Two taper roller bearings carry a joint shaft in a plain through bore. Something has to keep their outer rings apart.

- The bore is 68 mm in diameter.
- With the joint's pin as datum, the backs of the outer rings lie at 74 and 184 mm. Each back face is flat from 56.5 to 66.8 mm in diameter.
- A pack of shims, 0.5 mm nominal, shares the gap and sets the end play.
- A spacer 46 mm in diameter turns with the shaft inside. Grease must pass along it from one bearing to the other.
- The end load reaches 20 kN, with the bearings' own thrust included.
- It must slide in and out by hand when the bearings are set.
- 180 are needed a year.

The gap is 110 mm, and the shims take 0.5, so the sleeve is 109.5 mm long. Its two ends have to be flat and parallel, because they align the bearing rings. I turn it from S355 tube, which leaves little to bore out, and blacken it.

The outside is 67.8 mm, 0.2 less than the housing's bore, so it slides in by hand. The 58 mm bore keeps the end faces on the flat backs of the rings, clear of the raceway edge at 56.5. It also leaves 6 mm all round the turning spacer for grease.

Inside its 0.5 mm chamfers each end has π/4 × (66.8² − 59²) = 771 mm². The 20 kN load presses on it with 26 MPa, so plain structural steel is enough.

CAD program (FreeCAD, mm):

```python
"""Lower sleeve. z = 0 is its end on the outer ring at 74 from the joint's pin; z runs away from the pin, toward the shims."""

import FreeCAD as App
import Part
from FreeCAD import Vector

LEAD_IN = 0.5
SHIM_T = 0.5  # shims are picked in steps of 0.05 to take the end play out of each pair of cups or outer rings

# taper roller bearing 32008 to ISO 355
od = 68
t = 19

NEAR_FACE = 50
NEAR_CONE = 55
FAR_SET = 7

length = 160
sleeve_bore = 58

far_face = NEAR_FACE + length
far_cone = far_face - FAR_SET
sleeve_l = far_cone - NEAR_CONE - 2 * t - SHIM_T

piece = Part.makeCylinder((od - 0.2) / 2, sleeve_l).cut(Part.makeCylinder(sleeve_bore / 2, sleeve_l))
rims = [e for e in piece.Edges if isinstance(e.Curve, Part.Circle)]
piece = piece.makeChamfer(LEAD_IN, rims)

result = piece
Part.show(result)
```
